Under a cargo drone hangs a load cell inside a round can, and the can needs a lower closure. The can is a 126 mm tube, bored to 121.5 mm for 12.5 mm from its end, with four 4.5 mm holes equally spaced, 7 mm from that end. The cell's 24 mm rod passes down the middle and carries up to 1.5 kN. Nothing may touch the rod, or the weight will read wrong. A wider part, which is screwed on the rod and comes off first for service, begins 4 mm below the can's end. Rain gets at it; 1,000 a year.

This lid carries no load; it must stay centred, keep off the rod and come off for service. It is turned from 6061 bar in one simple shape and anodised.

A 2 mm flange covers the can's end and leaves 2 mm to the part below. The spigot is 121.3 mm across, which slides into the 121.5 mm bore, and 12 mm long. Four radial M4 threads in it, 7 mm from the flange's inner face, take screws from outside through the can's holes. Only the spigot's rim is that deep, 8 mm wide, to give the threads metal; the middle is 6 mm thick.

The 28 mm bore leaves 2 mm all round the rod, so the cell sees the whole load. As the lid hangs lowest, the same gap drains the can.

The model, in CadQuery:

```python
"""Can bottom, drawn upside down: its outer face lies on z = 0, its spigot below. The can's end lies at z = -2."""

import math
import cadquery as cq

CAN_D = 126
LID_T = 6
LID_SPIGOT = 14
CELL_ROD_D = 24


def polar(radius, degrees):
    return radius * math.cos(math.radians(degrees)), radius * math.sin(math.radians(degrees))


CAN_ANGLES = (-130, -40, 50, 140)
CAN_FLANGE, CAN_SCREW, CAN_SEAT_D = 2, 9, 121.5
bore = CELL_ROD_D + 4

spigot = CAN_SEAT_D / 2 - 0.1
lid = (
    cq.Workplane("XZ")
    .polyline([
        (bore / 2, 0), (CAN_D / 2 - 0.5, 0), (CAN_D / 2, -0.5), (CAN_D / 2, -CAN_FLANGE),
        (spigot, -CAN_FLANGE), (spigot, 0.5 - LID_SPIGOT), (spigot - 0.5, -LID_SPIGOT),
        (spigot - 8, -LID_SPIGOT), (spigot - 8, -LID_T), (bore / 2, -LID_T),
    ])
    .close()
    .revolve(360, (0, 0, 0), (0, 1, 0))
)
for angle in CAN_ANGLES:
    seat = cq.Plane(
        origin=(*polar(spigot, -angle), -CAN_SCREW),
        xDir=(0, 0, 1),
        normal=(*polar(-1, -angle), 0),
    )
    lid = lid.cut(cq.Workplane(seat).circle(4 / 2).extrude(9))

result = lid
```
